A ball screw moves a feed slide, and one end of the screw must be held against thrust. Measure from the screw's axis and from the plane where the bearings seat.

- Two angular-contact bearings 7001 (12 x 28 x 8 mm) side by side, clamped by a 42 mm square cap with M3 holes at ±15, ±15. The 16 mm screw comes in from the slide's side and is turned down to 12 mm where they sit.
- The bed's upright face lies 53 mm behind the axis. A slot in it, 1.5 mm deep and 15.2 mm wide, has its lower wall 7.5 mm below the axis; that wall sets the height. M5 screws come through the bed 15 mm above and below the axis, 3.3 mm to the motor side of the seating plane.
- A rubber buffer, 10 mm in diameter and 16 mm long, with a 6 mm long M4 stud faces the slide, 16 mm behind and 25 mm above the axis.
- Room: 28 mm on the slide's side, buffer included, and 22 mm on the motor's.
- Thrust 700 N, peaks 2,100 N. Sixty a year.

One block has to carry bearings, buffer and its own alignment. It is milled from 6061-T6 in three set-ups and anodised.

The bearings enter a 28 mm bore from the motor side. The bore is 15.8 mm deep for a 16 mm pair, so they stand 0.2 mm proud and the cap clamps them against the shoulder. Behind that, a 23 mm hole clears the screw.

A tongue 1.2 mm high rests on the lower wall of the bed's slot and sets the height without dowels.

Thrust acts 53 mm from the bed and tries to tip the block on its 25 mm wide foot. At 2,100 N that is 111 N m; over half the foot, 12.5 mm, the two M5 screws share 8.9 kN, or 4.5 kN each. Tightened to 7 kN each they hold that, in threads 12 mm deep. Friction keeps the block from sliding along the bed up to 14 kN × 0.15 = 2.1 kN, just the peak. That leaves no reserve: with oil on the faces, at 0.10, friction alone gives way at 1.4 kN, 0.7 kN short. So a 6 mm dowel stops the block along the bed. Its hole, 10 mm deep, lies in the middle of the tongue's width and in line with the M5 screws, and is reamed together with the bed once the tongue rests on its wall and the screws are tight. With 9 mm of dowel in the block, the peak presses on the aluminium with only 2,100 / (6 × 9) = 39 N/mm². The bed's designer is asked for the other half, a 6 mm hole right through the bed, so that reamer and dowel go in from behind.

The model, in build123d:

```python
"""Thrust block. The pair of 7001 bearings stands a little proud, so that the cap clamps it against the shoulder.

x runs toward the motor from the block's face on the slide's side, so the bearings seat at x = 9.2; y runs back to the bed and z up, both from the screw's axis.
"""

from build123d import *

LEFT = (-1, 0, 0)
RIGHT = (1, 0, 0)
BACK = (0, 1, 0)
ORIGIN = [(0, 0, 0)]
CUT = Mode.SUBTRACT
PITCH = {3: 0.5, 4: 0.7, 5: 0.8, 6: 1, 8: 1.25, 10: 1.5, 12: 1.75, 16: 2}
LEAD_IN = 0.5


def pair(x, y=0, z=0):
    return [(-x, y, z), (x, y, z)]


def four(x, y, z=0):
    return pair(x, -y, z) + pair(x, y, z)


SCREW_Y = 292
BED_Y = 345
BED_SLOT = 1.5
BED_OFF = BED_Y - SCREW_Y
GUIDE = 15
END_H, END_FRONT, END_SCREW_Z = 62, 24, 15
BUFFER_AT = (16, 25)
THRUST_T = 25
THRUST_SEAT = 15.8
CAP_SCREWS = four(15, 15)
DOWEL_D, DOWEL_DEPTH = 6, 10


def block(x0, x1, y0, y1, z0, z1, mode=Mode.ADD):
    with Locations((x0, y0, z0)):
        Box(x1 - x0, y1 - y0, z1 - z0, align=Align.MIN, mode=mode)


def faces_at(points, out):
    return Locations(*[Plane(Vector(*p), z_dir=out).location for p in points])


def drilled(d, points, out, depth):
    """Holes into the face that looks toward out."""
    with faces_at(points, out):
        Cylinder(d / 2, depth, align=(Align.CENTER, Align.CENTER, Align.MAX), mode=CUT)


def coned(d, points, out, depth):
    with faces_at(points, out):
        Cone(d / 2 - depth, d / 2, depth, align=(Align.CENTER, Align.CENTER, Align.MAX), mode=CUT)


def seat(d, points, out, depth):
    """A reamed or bored hole with its lead-in."""
    drilled(d, points, out, depth)
    coned(d + 2 * LEAD_IN, points, out, LEAD_IN)


def tapped(m, points, out, depth):
    """Blind threads, with the tap drill's run-on."""
    drilled(m, points, out, depth)
    drilled(round(m - PITCH[m], 2), points, out, depth + 2 * PITCH[m])


def shifted(points, x=0, y=0, z=0):
    return [(p[0] + x, p[1] + y, (p[2] if len(p) > 2 else 0) + z) for p in points]


END_SCREWS = [(0, BED_OFF, -END_SCREW_Z), (0, BED_OFF, END_SCREW_Z)]
BED_TONGUE = BED_SLOT - 0.3


def bed_block(length, front_y):
    """Its tongue rests on the lower wall of the bed's slot."""
    block(0, length, front_y, BED_OFF, -END_H / 2, END_H / 2)
    block(0, length, BED_OFF, BED_OFF + BED_TONGUE, -GUIDE / 2, GUIDE / 2)


def bearing_block(thick, toward_carriage):
    bed_block(thick, -END_FRONT)
    tapped(5, shifted(END_SCREWS, thick / 2), BACK, 12)
    tapped(4, [(max(toward_carriage[0], 0) * thick, *BUFFER_AT)], toward_carriage, 8)


CAP_HOLES = [(0, y, z) for y, z, _ in CAP_SCREWS]

with BuildPart() as p:
    bearing_block(THRUST_T, LEFT)
    drilled(23, ORIGIN, LEFT, THRUST_T)
    seat(28, [(THRUST_T, 0, 0)], RIGHT, THRUST_SEAT)
    tapped(3, shifted(CAP_HOLES, THRUST_T), RIGHT, 8)
    seat(DOWEL_D, [(THRUST_T / 2, BED_OFF + BED_TONGUE, 0)], BACK, DOWEL_DEPTH)  # reamed together with the bed; its dowel takes the thrust

result = p.part
```
